- Carries the glass encoder disc of a robot motor, and two small magnets by which a circuit board counts whole turns.
- Datum: the rear end of the motor shaft, heights toward the motor.
- Shaft seat: 57.96 mm, 8.5 mm long, then a larger step. The hub must come off again.
- Disc: 86 mm outside, 62 mm bore, 1 mm thick, lying from 0 to +1. It is centred optically, then glued. A read head covers its outer 4 mm.
- Magnets: 3 mm across, 2 mm long, opposite each other, facing outward at about +4.8.
- The board is an arc of 200 degrees round the hub, with a 72 mm opening, from +5.4 to +7. It slides in from the side after the hub.
- A fixed brake lip starts at +9; the gap to it should be narrow, to keep lining dust from the disc.
- Speed: 2,620 rpm.
- 800 a year.

Magnets that must be felt across an air gap should not sit in steel, which would draw their field aside. The hub is turned from 6061-T6.

It is a ring of 68 mm outside and 58 mm bore, 8.5 mm long. That leaves 2 mm to the board's opening and 0.5 mm to the brake lip, so the hub's end face forms part of the dust barrier.

The disc rests against a shoulder at +1. Its spigot is 61.8 mm, 0.2 mm smaller than the glass, because the disc is shifted until it runs true and only then glued. A close fit would prevent that.

Two radial pockets, 3.1 mm wide and 2 mm deep, take the magnets flush, with glue. One M3 set screw, a quarter turn from them, grips the shaft through the 5 mm wall and lets the hub come off.

The model, in FreeCAD:

```python
"""Disc hub 45. z runs the same way as the brief's heights, but from the motor's face on its housing: the shaft's rear end, the brief's 0, is at z = -75."""

import math

import FreeCAD as App
import Part
from FreeCAD import Vector

GLASS_GAP = 0.2
LEAD = 0.5  # lead-in chamfer
TURN_MAGNET, MAGNET_HOLE = (3, 2), 3.1  # two in each encoder hub, one with north outward and one with south, by which the board counts turns
BOARD_T, BOARD_LIFT, DISC_GAP, DISC_T = 1.6, 2, 4.4, 1
BRAKE_GAP = 0.05
SET_M = 3

disc_bore = 62
board_hub = 68

shaft = 60
stack = 22
winding = 7
brake = (3, 3.3, 4.1, 17.5)  # thickness of end plate, disc, armature and field core

motor_z = -2 * winding - stack
brake_z = motor_z - 2
lining_z = brake_z - brake[0] - BRAKE_GAP
armature_z = lining_z - brake[1] - BRAKE_GAP
core_z = armature_z - brake[2]  # released, the armature lies on the field core
field_z = core_z - brake[3]
board_z = field_z - BOARD_LIFT
disc_z = board_z - BOARD_T - DISC_GAP
hub_z = field_z - 0.5
tail = shaft - 2  # the shaft's end, under the encoder hub
tail_z = disc_z - DISC_T


def chamfered(points):
    """An outline whose corners (u, v, c) are cut back by c."""
    out = []
    for k, p in enumerate(points):
        if len(p) == 2:
            out.append(p)
            continue
        for q in (points[k - 1], points[(k + 1) % len(points)]):
            share = p[2] / math.dist(p[:2], q[:2])
            out.append((p[0] + (q[0] - p[0]) * share, p[1] + (q[1] - p[1]) * share))
    return out


def turn(points):
    """Revolves an outline of (radius, z) about the z axis."""
    outline = [Vector(r, 0, z) for r, z in chamfered(points)]
    face = Part.Face(Part.makePolygon(outline + outline[:1]))
    return face.revolve(Vector(0, 0, 0), Vector(0, 0, 1), 360)


bore, outer, spigot = tail / 2, board_hub / 2, (disc_bore - GLASS_GAP) / 2
disc_hub_outline = [(bore, tail_z, 0.3), (spigot, tail_z, 0.2), (spigot, disc_z), (outer, disc_z), (outer, hub_z, LEAD), (bore, hub_z, 0.2)]
hub_screw_z = (hub_z + disc_z) / 2

hub = turn(disc_hub_outline)
holes = [Part.makeCylinder(SET_M / 2, outer - bore + 2, Vector(bore - 1, 0, hub_screw_z), Vector(1, 0, 0))]
for side in (1, -1):
    holes.append(Part.makeCylinder(MAGNET_HOLE / 2, TURN_MAGNET[1] + 1,
                                   Vector(0, side * (outer - TURN_MAGNET[1]), hub_screw_z), Vector(0, side, 0)))
hub = hub.cut(holes)

result = hub
Part.show(result)
```
